We need the rotor of an axial pump that lifts filtered pool water out of the top of a cleaning robot: 230 L/min against 4 kPa at 2,200 rpm, anticlockwise seen from above. The motor is rated 0.2 N m, and its shaft seals use 0.03 of that.

Heights are from the top of the seal housing under the rotor. The shaft is 8 in diameter with a flat to 7, ends at 14.5, and has an M4 thread in its end, 9 deep. Round it stands a duct, 72 inside at its throat at height 2, widening to 72.8 at its top at 26; below the throat it flares out. The water is strained to 180 µm. It is chlorinated and up to 35 °C. Service staff change the rotor from above. One a robot, 20,000 a year.

The water needs 0.00383 m³/s x 4,000 Pa = 15 W. At 230 rad/s the shaft has 0.17 N m, or 39 W, left after the seals, so an efficiency of 40% will do. That allows simple flat blades; I expect about 0.14 N m, to be tested.

Three blades at 16° sit on a 14.4 hub, 70 across, with 1 of gap in the duct's throat. Each covers less than a third of the circle, so no blade hides another from above. The mould can then open straight along the axis without slides, as the hub narrows by 0.6° both ways from 14.4 at its middle, 10.5 above its underside, to 14.2 at its ends. If it narrowed upward over its whole height, it would catch the lower half of the mould under each blade by about 0.1 a side. The blades are about 2.3 thick, in glass-filled nylon for stiffness at the tips.

The rotor starts 1 above the seal housing. A flatted socket 13.5 deep takes the torque and narrows toward its floor to 0.03 over the shaft, which centres the rotor but doesn't grip it; the screw holds it on. Above it a 3 mm floor carries an M4 screw in a recess, within reach of a driver from above.

CAD program (build123d, mm):

```python
"""Impeller. Its underside lies on z = 0, which is 1 above the top of the seal housing."""

import math
from build123d import *

DRAFT = 1
FINE_DRAFT = 0.6
WALL = 3
SHAFT_D = 8
SHAFT_FLAT = 7
SHAFT_L = 36.5
PUMP_Z = 170
IMPELLER_D, IMPELLER_Z, IMPELLER_H, IMPELLER_BLADES, BLADE_ANGLE = 70, 193, 21, 3, 16  # 230 l/min against 4 kPa at 2200 rpm and 0.14 N m
BLADE_ROOT, BLADE_CORNER, BLADE_TIP = (4, 5), (24, 23), (40, 20)  # half a blade, in its own plane
FOOT = (Align.CENTER, Align.CENTER, Align.MIN)
CUT = Mode.SUBTRACT


def lean(height, draft=DRAFT):
    return height * math.tan(math.radians(draft))


def up(z, spots=((0, 0),)):
    return [Pos(x, y, z) for x, y in spots]


def down(z, spots=((0, 0),)):
    return [Pos(x, y, z) * Rot(180, 0, 0) for x, y in spots]


def posts(places, d, height, draft=DRAFT, mode=Mode.ADD):
    """Round posts or pockets, d across at each place and narrowing along its Z."""
    with Locations(*places):
        if draft:
            Cone(d / 2, d / 2 - lean(height, draft), height, align=FOOT, mode=mode)
        else:
            Cylinder(d / 2, height, align=FOOT, mode=mode)


def holes(places, d, depth):
    posts(places, d, depth, 0, CUT)


def flatted(d, across, z):
    """A shaft's section with one flat."""
    with BuildSketch(Plane.XY.offset(z)) as shape:
        Circle(d / 2)
        with Locations((across, 0)):
            Rectangle(d, d, mode=CUT)
    return shape.sketch


def shaft_socket(z, depth):
    """Takes a motor's flatted shaft, and narrows to 0.03 of play at its floor."""
    loft([flatted(SHAFT_D + more, SHAFT_FLAT + more, z + rise) for rise, more in ((0, 0.03 + 2 * lean(depth, FINE_DRAFT)), (depth, 0.03))], mode=CUT)


def blade_plane(k):
    """A blade's middle plane; its leading edge is the lower one when it turns anticlockwise from above."""
    return Plane(Rot(0, 0, 360 * k / IMPELLER_BLADES) * Pos(0, 0, IMPELLER_H / 2) * Rot(-BLADE_ANGLE, 0, 0))


def blade_sketch(k):
    half = [BLADE_ROOT, BLADE_CORNER, BLADE_TIP]
    with BuildSketch(blade_plane(k)) as blade:
        Polygon(*[(x, -y) for x, y in half], *half[::-1], align=None)
    return blade.sketch


socket = PUMP_Z + SHAFT_L - IMPELLER_Z
with BuildPart() as impeller:
    for k in range(IMPELLER_BLADES):
        extrude(blade_sketch(k), 1.2, dir=(0, 0, 1), both=True)
    posts(up(0), IMPELLER_D, IMPELLER_H, 0, Mode.INTERSECT)
    posts(up(IMPELLER_H / 2) + down(IMPELLER_H / 2), 14.4, IMPELLER_H / 2, FINE_DRAFT)  # narrows both ways, to leave both halves of the mould
    shaft_socket(0, socket)
    posts(down(IMPELLER_H), 9.4, IMPELLER_H - socket - WALL, mode=CUT)
    holes(up(0), 4.3, IMPELLER_H)

result = impeller.part
```
